Two thin laminate plates form a drone's body, and this part holds them 48 mm apart at twelve places, so 2,400 are needed a year. M3 screws enter from below through a 3 mm plate and reach 5 mm in. From above come either M3 studs or screws, which reach up to 6 mm in. At some places a wall face stands 3.4 mm from the part's axis. It must keep the upper plate from buckling and bear a hand's push of 200 N, outdoors.

The length is the plate gap, 48 mm, and it is the one dimension that matters, because all twelve must match. I turn the posts from 6 mm bright 6061 bar, so the outside needs no machining: the bar is faced and tapped at both ends, then anodised.

Six millimetres leaves 1.5 mm of metal round an M3 thread and 0.4 mm of air to the nearest wall. Outside the thread the section is about 21 mm², so a 200 N push makes under 10 MPa. Each thread is 8.5 mm deep, which takes the longest screw with 2.5 mm to spare. Both ends are alike, so a post can't be fitted upside down. The edges are broken by 0.3 mm.

CAD program (CadQuery, mm):

```python
"""Frame post."""

import math
import cadquery as cq

PITCH = {3: 0.5, 4: 0.7, 5: 0.8, 6: 1}
DRILL_POINT = 140
PLATE_GAP = 48
FRAME_POST_D = 6
PLATE_TAP = 8.5


def tap_drill_depth(d, depth):
    """To the drill's point, for a blind thread of that depth."""
    return depth + 3 * PITCH[d] + (d - PITCH[d]) / 2 / math.tan(math.radians(DRILL_POINT / 2))


def blind_thread(d, depth):
    """What drill and tap take out, down from the origin."""
    core = (d - PITCH[d]) / 2
    return (
        cq.Workplane("XZ")
        .polyline([(0, 0), (d / 2, 0), (d / 2, -depth), (core, -depth), (core, -depth - 3 * PITCH[d]), (0, -tap_drill_depth(d, depth))])
        .close()
        .revolve(360, (0, 0), (0, 1))
    )


diameter = FRAME_POST_D
length = PLATE_GAP
edge = 0.3
thread = 3

hole = blind_thread(thread, PLATE_TAP)

result = (
    cq.Workplane("XY")
    .circle(diameter / 2)
    .extrude(length)
    .faces("<Z or >Z")
    .edges()
    .chamfer(edge)
    .cut(hole.translate((0, 0, length)))
    .cut(hole.rotate((0, 0, 0), (1, 0, 0), 180))
)
```
